Design the arm that carries one rear motor of a small quadcopter. Measured from the motor's axis, with inboard negative, its root is clamped between two plates 4 mm apart by M2 screws at (-71, 0) and (-87, 4.8). The motor stands on top, on four M2 screws on a 12 mm circle, and a screw head of 3.6 mm hangs 1.2 mm below its base on the axis. A foot keys into the tip with a rounded triangular peg that spans 7.7 to 12.2 mm outboard and is 4.6 mm wide. Three motor leads run along the top under a sleeve 7.4 mm wide. The motor lifts 7.5 N, and a crash knock of 80 N up or down at the motor must not leave the arm bent. Left and right sides together need 6,000 a year.

At 80 N, the moment at the outer root screw is 80 x 71 = 5,680 N mm. The gap fixes the thickness at 4 mm. With a shank 8.2 mm wide, 6 mm of metal is left beside the 2.2 mm hole, and the stress is 5,680 / 16 = 355 MPa. 7075-T6 yields near 500, while common 6061 would stay bent. In flight the same section sees about 33 MPa.

The width also suits the sleeve: inside the 0.3 mm edge chamfers the top is 7.6 mm flat.

The head widens round the motor screws and narrows to a rounded point 16.8 mm outboard. The triangular window for the peg leaves about 3 mm of metal along both sides. A 5 mm hole on the axis clears the screw head.

It is a flat routed profile with both faces chamfered alike, so the same arm turned over serves the other side.

The model, in CadQuery:

```python
"""Rear arm."""

import math
import cadquery as cq

ARM = 4
EDGE_BREAK = 0.3
M2_CLEAR = 2.2
MOTOR_PCD = 12                              # four M2 on a 12 mm circle, the 2006 motor's standard face
ARM_HALF, ROOT_R, SHAFT_RELIEF = 4.1, 3.6, 5
REAR_ARM = {"screws": [(-71, 0), (-87, 4.8)]}
ARM_HEAD = [(20, 0, 2.8), (5.5, 7.7, 2.5), (0, 6.4, 2), (-5, 7.8, 3), (-13, ARM_HALF, 12)]
TIP_WINDOW = [(7.6, 3.2), (13.6, 0)]


def both(half):
    """The whole of an outline that is symmetric about its first axis."""
    return [*half, *[(x, -y, *r) for x, y, *r in reversed(half) if y]]


def square(x, pitch):
    return [(x + i * pitch / 2, j * pitch / 2) for i in (-1, 1) for j in (-1, 1)]


def shape(points, radius=0.0):
    """A closed outline through the points. Each corner is rounded by its own radius, or else by the given one, as far as its sides allow."""
    corners = []
    for before, here, after in zip(points[-1:] + points[:-1], points, points[1:] + points[:1]):
        p = cq.Vector(here[:2])
        a, b = cq.Vector(before[:2]) - p, cq.Vector(after[:2]) - p
        half = a.getAngle(b) / 2
        run = min((here[2] if len(here) > 2 else radius) / math.tan(half), 0.48 * a.Length, 0.48 * b.Length)
        if run < 0.02:
            corners.append([p])
            continue
        a, b = a.normalized(), b.normalized()
        corners.append([p + a * run, p + (a + b).normalized() * (run * (1 - math.sin(half)) / math.cos(half)), p + b * run])
    start = corners[-1][-1]
    outline = cq.Workplane("XY").moveTo(start.x, start.y)
    for c in corners:
        outline = outline.lineTo(c[0].x, c[0].y)
        if len(c) == 3:
            outline = outline.threePointArc((c[1].x, c[1].y), (c[2].x, c[2].y))
    return outline.close()


MOTOR_SCREWS = square(0, MOTOR_PCD / math.sqrt(2))


def arm_outline(arm):
    (outer, _), (u, v) = arm["screws"]
    root = [(outer - 2, ARM_HALF, 15), (u + 3, v + ROOT_R, 6), (u - ROOT_R, v + ROOT_R, 3), (u - ROOT_R, v - ROOT_R + 0.4, 3), (outer - 2, -ARM_HALF, 15)]
    return shape([*ARM_HEAD, *root, *[(x, -y, r) for x, y, r in ARM_HEAD[:0:-1]]])


blade = (
    arm_outline(REAR_ARM).extrude(ARM)
    .faces("|Z").edges().chamfer(EDGE_BREAK)
    .cut(shape(both(TIP_WINDOW), 1.1).extrude(ARM))
    .faces(">Z").workplane(origin=(0, 0, 0))
    .pushPoints([*MOTOR_SCREWS, *REAR_ARM["screws"]]).hole(M2_CLEAR)
    .pushPoints([(0, 0)]).hole(SHAFT_RELIEF)
)

result = blade
```
